A robot's wrist swings between two cheeks, and this is the one without a motor: it holds a 6 × 15 × 5 mm ball bearing at the wrist's centre and is screwed to the forearm's end block, whose side is 36 mm wide and 10 mm thick and has three M4 threads 13 mm apart, 119 mm up the arm from that centre. Its inner face lies 39 mm from the arm's axis, inside a fabric sleeve of 68 mm radius, and a 5 mm cable from a drive between the cheeks bows out to 44.5 mm from the axis, from 55 to 98 mm up. The wrist's 18 N m can load the bearing with 220 N in any direction in the cheek's plane; 60 are needed a year.

The cable decides the form: it needs the very space in which the cheek stands. I mill a flat plate of 7075-T6, 6 mm thick, and cut a window 16 mm wide from 31 to 101 mm up, so that the cable bows into it and the cheek needn't stand further out, on a wider end block.

That leaves two bars of 10 × 6 mm. A sideways pull of 220 N bends the cheek as a whole with about 17 N/mm² and each bar with another 30, far below what the alloy bears.

The bearing's seat is bored 5 mm deep from the inner face. A 13 mm hole goes on through and leaves a 1 mm lip that keeps the bearing from moving outward.

The plate is 36 mm wide at the end block and narrows to a rounded end at the bearing. Its three M4 screws are countersunk, so their cones centre the plate on the end block.

The part in CadQuery (millimetres):

```python
"""Idle cheek, drawn flat: the bearing's axis is z, y runs up the arm, and z = 0 is the inner face, 39 mm from the arm's axis."""

import cadquery as cq

CLEAR = {2: 2.4, 2.5: 2.9, 3: 3.4, 4: 4.5, 5: 5.5, 6: 6.6, 8: 9, 10: 11, 12: 13.5}
BEARING_TIGHT = 0.02
FOREARM = 260
FORE_TUBE_END = 136
FORK_T = 10
FORK_SCREWS = (-13, 0, 13)
FORK_Z = FOREARM - FORE_TUBE_END - FORK_T / 2
TRUNNION = (6, 15, 5)

t, top = 6, FORK_Z + FORK_T / 2

plate = (
    cq.Workplane("XY")
    .polyline([(11, -11), (18, 45), (18, top), (-18, top), (-18, 45), (-11, -11)])
    .close()
    .extrude(t)
    .edges("|Z")
    .edges("<Y")
    .fillet(10)
)

result = (
    plate
    .faces(">Z").workplane(origin=(0, 66, t))
    .slot2D(70, 16, 90)
    .cutThruAll()
    .faces("<Z").workplane(origin=(0, 0, 0))
    .hole(TRUNNION[1] - BEARING_TIGHT / 2, TRUNNION[2])
    .faces(">Z").workplane(origin=(0, 0, t))
    .hole(TRUNNION[1] - 2)
    .faces(">Z").workplane(origin=(0, 0, t))
    .pushPoints([(x, FORK_Z) for x in FORK_SCREWS])
    .cskHole(CLEAR[4], 2 * 1.12 * 4, 90)
)
```
